The rotating end of a gimbal's outrunner motor has to join three things: the 4 mm shaft, the magnet ring and whatever the joint carries. Depths run inward from its outer face. The carried part lies on that face and is held by four M2.5 screws in crossed pairs, 19 and 12 mm apart. At 8 mm depth the shaft's bearing begins; its inner ring is 5.6 mm across, and nothing may touch the outer ring. A steel ring, 40 mm bore and 45 mm outside, starts at 7.2 mm. Fourteen 20° magnets are bonded inside it from 9 mm on, filling radii 17.3 to 20 mm. The stator's coils come up to 7 mm depth, out to 15.5 mm radius. The motor gives 0.22 N m at most, and a hard landing tilts the carried part with 1.6 N m. Yearly need: 1,500.

Two load paths decide the shape. The tilting moment goes from the screws straight to the shaft, so the middle is solid: a 4 mm web, 1.6 diameters of thread for M2.5, and an 8 mm hub. The rim carries only the steel ring, its magnets and 0.22 N m, so four spokes fork into prongs just 1.6 mm wide, with open windows that save mass and let air reach the coils.

It is turned from 6061-T6 and then milled. The ring is bonded on a 39.96 mm spigot. Fourteen teeth, 1 mm high, stand on the spigot's end and space the magnets evenly, with 0.6° of play each.

A land 5.6 mm across and 0.5 mm high ends the hub, so it meets only the bearing's inner ring. The bore is 0.03 mm under the shaft. That is 0.75% strain, past the alloy's yield at about 0.4%, so the bell is pressed on once and not reused.

The part in FreeCAD (millimetres):

```python
"""Bell."""

import math
import FreeCAD as App
import Part
from FreeCAD import Vector

M2_5 = 2.5
LEAD_IN = 0.3                            # chamfer on seats and spigots
GLUE_GAP = 0.04                          # bond line, on the diameter
MOTOR_D, MOTOR_L = 45, 28.5
TUBE_TOP = 20.5
BEARING_INNER_D = 5.6
SHAFT_D = 4
SHAFT_PRESS = 0.03
POLES = 14
MAGNET_ARC = 20
RING_BORE = 40
GROOVE_DEPTH = 0.8
BELL_FACE_D, BELL_D = 32, MOTOR_D - 2 * GROOVE_DEPTH
BELL_LIP, BELL_SHOULDER, BELL_L = 6.2, 7.2, 9
BELL_WEB, BELL_DISH_D, BELL_MOUTH_D = 4, 31, 35
BELL_HUB_D, BELL_HUB_L, BELL_LAND = 8, MOTOR_L - TUBE_TOP, 0.5  # the land bears on the inner ring only
COMB_H, COMB_PLAY = 1, 0.6               # teeth on the spigot space the magnets; play in degrees
BELL_END = BELL_L + COMB_H
BELL_HOLES = (19, 12)                    # two pairs of M2.5, crosswise
PRONG_W, PRONG_ANGLE = 1.6, 15
WIDE_WINDOW_R, NARROW_WINDOW_R = 5.5, 3.3

Z = Vector(0, 0, 1)


def both_sides(half):
    """The corners of an outline that is symmetric about X."""
    return [(x, -y) for x, y in half] + half[::-1]


def crosswise(pairs):
    """One pair of holes along X, the other along Y."""
    return [(pairs[0] / 2, 0), (-pairs[0] / 2, 0), (0, pairs[1] / 2), (0, -pairs[1] / 2)]


def polar(radius, angle):
    return radius * math.cos(math.radians(angle)), radius * math.sin(math.radians(angle))


def turned(profile):
    """The piece whose section (radius, height) is revolved about Z."""
    points = [Vector(r, 0, z) for r, z in profile]
    return Part.Face(Part.makePolygon(points + points[:1])).revolve(Vector(0, 0, 0), Z, 360)


def around(shape, count, start_angle=0):
    """Copies of a shape, evenly spaced about Z."""
    return [shape.rotated(Vector(0, 0, 0), Z, start_angle + i * 360 / count) for i in range(count)]


def bell_window(half_angle, radius):
    """The gap between two prongs: open outward, round toward the hub."""
    sine = math.sin(math.radians(half_angle))
    apex = PRONG_W / 2 / sine
    x, y = polar(MOTOR_D * 0.6, half_angle)
    tx, ty = polar(radius / math.tan(math.radians(half_angle)), half_angle)
    low, high = Vector(apex + tx, -ty, 0), Vector(apex + tx, ty, 0)
    nose = Vector(apex + radius / sine - radius, 0, 0)
    sides = Part.makePolygon([low, Vector(apex + x, -y, 0), Vector(apex + x, y, 0), high])
    outline = Part.Wire(sides.Edges + [Part.Arc(high, nose, low).toShape()])
    return Part.Face(outline).extrude(Vector(0, 0, BELL_LIP))


def bell_windows():
    return (around(bell_window(PRONG_ANGLE, NARROW_WINDOW_R), 4)
            + around(bell_window(45 - PRONG_ANGLE, WIDE_WINDOW_R), 4, start_angle=45))


def magnet_seat():
    """The gap between two teeth of the bell's comb, about X."""
    half = (MAGNET_ARC + COMB_PLAY) / 2
    corners = both_sides([polar(BELL_DISH_D / 2, half), polar(MOTOR_D / 2, half)])
    points = [Vector(x, y, BELL_L) for x, y in corners]
    return Part.Face(Part.makePolygon(points + points[:1])).extrude(Vector(0, 0, COMB_H))


bore_r, spigot_r = (SHAFT_D - SHAFT_PRESS) / 2, (RING_BORE - GLUE_GAP) / 2
bell = turned([
    (bore_r, 0), (BELL_FACE_D / 2, 0), (BELL_D / 2, BELL_LIP), (BELL_D / 2, BELL_SHOULDER),
    (spigot_r, BELL_SHOULDER), (spigot_r, BELL_END - LEAD_IN), (spigot_r - LEAD_IN, BELL_END),
    (BELL_MOUTH_D / 2, BELL_END), (BELL_MOUTH_D / 2, BELL_WEB + (BELL_MOUTH_D - BELL_DISH_D) / 2), (BELL_DISH_D / 2, BELL_WEB),
    (BELL_HUB_D / 2, BELL_WEB), (BELL_HUB_D / 2, BELL_HUB_L - BELL_LAND), (BEARING_INNER_D / 2, BELL_HUB_L - BELL_LAND),
    (BEARING_INNER_D / 2, BELL_HUB_L), (bore_r + LEAD_IN, BELL_HUB_L), (bore_r, BELL_HUB_L - LEAD_IN)])
bell = bell.cut(bell_windows())
bell = bell.cut(around(magnet_seat(), POLES))
bell = bell.cut([Part.makeCylinder(M2_5 / 2, BELL_WEB, Vector(x, y, 0)) for x, y in crosswise(BELL_HOLES)])

result = bell.removeSplitter()
Part.show(result)
```
